If a robot's lift overruns, two blocks must stop the crosshead before its mechanism is damaged, each taking 6.5 kN. A block stands on an aluminium plate against the flat face of a fixed yoke, which is 50 mm high. At the end of normal travel the crosshead's face is 114.2 mm from the yoke's face and spans heights of 15 to 50 mm above the plate. A rubber buffer, 15 mm in diameter and 15 mm long with an M4 stud, must touch first, 24 mm above the plate, and may be squeezed by a sixth. M5 screws come up through the plate 18 and 78 mm from the yoke. A rail carriage and a lift arm leave 23 mm of width, with the arm 8.2 mm from the screws' centre line. From 4 to 32 mm from the yoke, a sheet guard hangs on the carriage's side down to 12 mm above the plate, and leaves only 13.8 mm beside the arm. Yearly need: 2,000.

I let the block work as a strut: its heel butts on the yoke, so the force goes straight there and the two M5 screws only hold the block down.

The profile is flat, so it is laser-cut from 9.53 mm 6061-T6 plate, tapped in a jig and powder-coated. It stands 44 mm high, within the yoke's face, and leaves 3.4 mm to the arm and 0.9 mm to the guard.

The front is stepped. The buffer screws into the lower face, 98.9 mm from the yoke, which leaves 0.3 mm before the crosshead touches it. Above it a nose 11 mm high reaches to 111.4 mm. The crosshead meets the nose once the buffer has given 2.5 mm, a sixth of its length, so the rubber never takes the full force.

The nose is the weakest section. With its corners rounded by 1 mm it bears on 9.53 × 9 mm: 6,500/86 = 76 MPa, well below the alloy's yield.

CAD program (CadQuery, mm):

```python
"""Stop block, seen from the side: x runs from the yoke toward the crosshead, with the yoke's face at x = -113, and y is the height above the plate. In an overrun the buffer gives a sixth, and the crosshead meets the nose;
the block, which butts on the anchor yoke, then bears half of the screw's 13 kN as a strut, at 76 MPa."""

import math
import cadquery as cq

REAR = (0, 1, 0)


def cos(degrees):
    return math.cos(math.radians(degrees))


BEAM_T = 9.53
ARM_L = 290
ARM_HIGH = 56
FOOT_Y = -135
SLIDE_IN = FOOT_Y + ARM_L * cos(ARM_HIGH)
BUFFER = 15
YOKE_W = 44
STOP_GAP = 0.3
CROSSHEAD_FORE = 26
STOP_H = 44
STOP_NOSE = 11
STOP_BUFFER_Z = 24
STOP_SQUEEZE = 2.5
STOP_SCREWS = (-95, -35)
STOP_Y = SLIDE_IN - CROSSHEAD_FORE - STOP_GAP - BUFFER
THREAD_PITCH = {3: 0.5, 4: 0.7, 5: 0.8, 6: 1, 8: 1.25}
TAP_DRILL = {3: 2.5, 4: 3.3, 5: 4.2, 6: 5, 8: 6.8}
DRILL_POINT = 0.3


def tapped(size, point, along, depth):
    """What drill and tap take away."""
    d = TAP_DRILL[size]
    drill_depth = depth + 3 * THREAD_PITCH[size]
    profile = [
        (0, 0),
        (size / 2, 0),
        (size / 2, depth),
        (d / 2, depth),
        (d / 2, drill_depth),
        (0, drill_depth + DRILL_POINT * d),
    ]
    cutter = cq.Workplane("XZ").polyline(profile).close().revolve(360, (0, 0), (0, 1))
    return cutter.val().moved(cq.Location(cq.Plane(origin=point, normal=along)))


heel, nose, chin = FOOT_Y + YOKE_W / 2, STOP_Y + BUFFER - STOP_SQUEEZE, STOP_H - STOP_NOSE

result = (
    cq.Workplane("XY")
    .polyline([(heel, 0), (STOP_Y, 0), (STOP_Y, chin), (nose, chin), (nose, STOP_H), (heel, STOP_H)])
    .close()
    .extrude(BEAM_T)
    .edges("|Z")
    .fillet(1)
)

for x in STOP_SCREWS:
    result = result.cut(cq.Workplane(obj=tapped(5, (x, 0, BEAM_T / 2), REAR, 10)))

result = result.cut(cq.Workplane(obj=tapped(4, (STOP_Y, STOP_BUFFER_Z, BEAM_T / 2), (-1, 0, 0), 9)))
```
